A small hand-turned indexing head carries its spindle in two bearings. This part holds the rear one between a base and a top plate.

Datum: the base's top face, on the spindle's centreline.
- Bearing bush: 16.05 mm outside diameter, pressed in, axis 18 mm up. Its body is 18.5 mm long under a 19 mm flange.
- Top plate: its underside is 36 mm up. Two M5 screws come down 8 mm, 12.5 mm to each side.
- Base: two M6 screws come up 9 mm, also 12.5 mm to each side.
- A 4 mm dowel stands 4.5 mm out of the base, under the axis.
- Oil arrives from above on the centreline and must reach the bush.
- Load at the bearing: about 110 N from the side and 150 N along the spindle.
- Surroundings: chips and neat cutting oil.
- Needed: 100 a year.

The block has to put a bearing axis at a fixed height and tie base to top plate. At 110 N sideways and 150 N endways the loads are small, so light 6061-T6 is enough, milled from bar.

It is 36 x 36 mm and 18 mm thick, so the bush's body comes through by 0.5 mm. The 16 mm seat leaves 10 mm of metal above and below; the 0.05 mm of interference holds the bush.

The M6 holes are threaded 11.5 mm and drilled 15 mm deep, the M5 holes 10 and 13 mm, so no screw bottoms. The screws straddle the seat: the foot drillings come within 2.4 mm of it, which sets how close they can stand. The 36 mm width leaves 2.5 mm outside the M6 threads.

A 4 mm hole, 6 mm deep, takes the dowel with 1.5 mm to spare at its end. A 2 mm oil way drops from the top face into the seat.

CAD program (FreeCAD, mm):

```python
"""Upright. Origin at the block's centre, on the bearing axis, 18 mm above the base's top face; x runs along the spindle, z up."""

import FreeCAD as App
import Part
from FreeCAD import Vector

EDGE = 0.3  # edge break
PITCH = {3: 0.5, 4: 0.7, 5: 0.8, 6: 1, 13: 0.75}
TOP_TAP = (5, 10, 13)
FOOT_TAP = (6, 11.5, 15)
UPRIGHT_T, UPRIGHT_W, UPRIGHT_H = 18, 36, 36
SCREW_Y = 12.5
OIL_D = 2
DOWEL_D = 4
DOWEL_DEPTH = 6
BUSH_D = 16
X_AXIS = Vector(1, 0, 0)
DOWN = Vector(0, 0, -1)


def tapped(d, depth, drilled):
    """A blind thread and its tap drill, down from z = 0."""
    core = (d - PITCH[d]) / 2
    thread = Part.makeCylinder(d / 2, depth, Vector(), DOWN)
    drill = Part.makeCylinder(core, drilled, Vector(), DOWN)
    return thread.fuse(drill).removeSplitter()


upright = Part.makeBox(
    UPRIGHT_T, UPRIGHT_W, UPRIGHT_H, Vector(-UPRIGHT_T / 2, -UPRIGHT_W / 2, -UPRIGHT_H / 2)
)
upright = upright.cut(
    Part.makeCylinder(BUSH_D / 2, UPRIGHT_T + 2, Vector(-UPRIGHT_T / 2 - 1, 0, 0), X_AXIS)
)
end_edges = [e for e in upright.Edges if abs(abs(e.CenterOfMass.x) - UPRIGHT_T / 2) < 1e-4]
upright = upright.makeChamfer(EDGE, end_edges)

for turn, tap in ((0, TOP_TAP), (180, FOOT_TAP)):
    for y in (-SCREW_Y, SCREW_Y):
        hole = tapped(*tap).translated(Vector(0, y, UPRIGHT_H / 2))
        upright = upright.cut(hole.rotated(Vector(), X_AXIS, turn))
upright = upright.cut(Part.makeCylinder(OIL_D / 2, UPRIGHT_H / 2))  # oil way
upright = upright.cut(
    Part.makeCylinder(DOWEL_D / 2, DOWEL_DEPTH, Vector(0, 0, -UPRIGHT_H / 2))
)

result = upright.removeSplitter()
Part.show(result)
```
